A spray pump stands on a bent sheet bracket under a level 18 mm tube of a drone's landing gear. We need the piece that holds bracket to tube; two are used per pump, 54 mm apart. Origin on the tube's axis, z up. The bracket's 2 mm plate touches the tube from below, its top at z = -9, with 3.4 mm holes at y = ±14. The tube has a 3 mm hole in its top at the same station, through a 1.5 mm wall.

The pump sits to one side, so in a 3 g landing it twists the bracket about the tube with 0.4 N m, shared by the pair. It must not creep round with vibration either. Spray and mud. 12,000 a year.

Friction on a smooth round tube is a poor guard against slow turning, so the saddle has a pin of its own: 2.95 mm thick and 2.5 mm long, under the crown, in the tube's top hole. Half of 0.4 N m at 9 mm radius is 22 N on it, about 3 MPa.

The rest is an arch, 12 mm wide and 3.5 mm thick at the crown, that drops over the tube from above. Its feet end at z = -8.6, 0.4 mm above the plate, so the screws draw the plate hard against the tube before the feet touch.

A boss on each side, 7.4 mm across, takes a 2.9 mm tapping screw from below in a 2.4 mm pilot hole 8 mm deep. No nuts are needed.

PA6-GF30 is stiff enough and doesn't rust. The arch opens downward and the pin points the same way, so it is moulded in a plain two-part tool, parted at the feet.

CAD program (CadQuery, mm):

```python
"""Saddle. Straddles the cross-member, whose axis is X."""

import math
import cadquery as cq

DRAFT = 1
PILOT_D = 2.4
PILOT_BOSS_D = 7.4
GEAR_D = 18
TEE_R = 12.5
TEE_GAP = 0.4
SADDLE_W = 12
SADDLE_SCREW = 14
SADDLE_KEY_D, SADDLE_KEY_L = 3, 2.5  # a pin in each saddle keys the pump to its cross-member
SIDES = (1, -1)


def tan(angle):
    return math.tan(math.radians(angle))


foot = -GEAR_D / 2 + TEE_GAP
leg = TEE_R + 0.3
screws = [(0, side * SADDLE_SCREW) for side in SIDES]

# The arch, with legs that narrow upwards by their draft
saddle = (
    cq.Workplane("YZ")
    .moveTo(-leg, foot)
    .lineTo(-leg - foot * tan(DRAFT), 0)
    .lineTo(-TEE_R, 0)
    .threePointArc((0, TEE_R), (TEE_R, 0))
    .lineTo(leg + foot * tan(DRAFT), 0)
    .lineTo(leg, foot)
    .close()
    .extrude(7, both=True)
)
width = cq.Workplane("XY", origin=(0, 0, foot)).rect(SADDLE_W, 40).extrude(25, taper=DRAFT)
saddle = saddle.intersect(width)

# Screw bosses
bosses = (
    cq.Workplane("XY", origin=(0, 0, foot))
    .pushPoints(screws)
    .circle(PILOT_BOSS_D / 2)
    .extrude(13.5, taper=DRAFT)
)
saddle = saddle.union(bosses)

# Seat for the cross-member, open below
seat = (
    cq.Workplane("YZ")
    .moveTo(-GEAR_D / 2 - 0.15, foot)
    .lineTo(-GEAR_D / 2, 0)
    .threePointArc((0, GEAR_D / 2), (GEAR_D / 2, 0))
    .lineTo(GEAR_D / 2 + 0.15, foot)
    .close()
    .extrude(10, both=True)
)
saddle = saddle.cut(seat)

# Pilot holes
pilots = cq.Workplane("XY", origin=(0, 0, foot)).pushPoints(screws).circle(PILOT_D / 2).extrude(8)
saddle = saddle.cut(pilots)

# Key pin, pointing down into the cross-member
key = (
    cq.Workplane("YX", origin=(0, 0, GEAR_D / 2 + 0.5))
    .circle((SADDLE_KEY_D - 0.05) / 2)
    .extrude(SADDLE_KEY_L + 0.5, taper=DRAFT)
)
saddle = saddle.union(key)

result = saddle
```
